A balance's sliding glass door hangs at its front end from a peg on the slide's runner, and must slip on and off that peg without tools. The door is 3 mm thick and has a slot 6.6 mm high, open to its front edge, whose upper side bears on the peg 3.2 mm above the peg's axis; the runner lies flat against the glass and offers an M5 thread 4.2 mm deep. A rail's lip passes 1.5 mm outside the glass, the peg's share of the door is about 2 N, or 42 N in a 20 g carton knock, ethanol may reach it during wiping, and the yearly need is 6,000.

The peg stays on the runner while the door comes and goes, so it must hold the glass without clamping it. I give it a 6.4 mm shoulder that lands on the runner and stands 3.3 mm high, 0.3 mm more than the glass at its nominal 3 mm. However hard it is tightened, the door stays free to slide on. The height allows for 3 mm float glass being sold to ±0.2 mm: a 3.2 mm door still has 0.1 mm to spare, where a 3.1 mm shoulder would be 0.1 mm too low to let it on. The head's underside rises a further 0.2 mm toward its rim and leads the glass in.

The head is 10 mm across, so it overlaps the slot by 1.8 mm above and 1.6 mm below. It stands 1.1 mm off the glass, 0.4 mm short of the rail's lip. There is no height for a grip, so a hexagon socket takes a key at assembly.

It is moulded in PA6 with 30% glass fibre, which will not chip the glass edge. A 2 mm core keeps the walls even. The shoulder's draft leaves it widest under the head, so the glass bears toward its outer face. In a knock 42 N then acts up to 3.3 mm from the runner: 139 N mm on a hollow thread root of 5.9 mm³ gives 24 MPa.

CAD program (OpenSCAD, mm):

```openscad
// Door hanger. A headed M5 stud on the slide; the slot in the door's front edge slips onto it

$fn = 96;

GLASS = 3;
HANGER_D = 6.4;
TOP = 1.1;
HEX_AF = 2.6;  // hex socket, across flats
eps = 0.01;

module hanger() {
    difference() {
        rotate_extrude()
            polygon([
                [0, -7], [2.5, -7], [2.5, -GLASS],
                [HANGER_D / 2 - 0.03, -GLASS], [HANGER_D / 2, 0.3],  // lets on glass 0.2 mm over its nominal thickness
                [5, 0.5], [5, TOP], [0, TOP]
            ]);

        // hex socket
        translate([0, 0, TOP - 3])
            cylinder(r = HEX_AF / 2 / cos(30), h = 3 + eps, $fn = 6);

        // bore below the socket
        translate([0, 0, -5])
            cylinder(d = 2, h = TOP + 5 + eps);
    }
}

hanger();
```
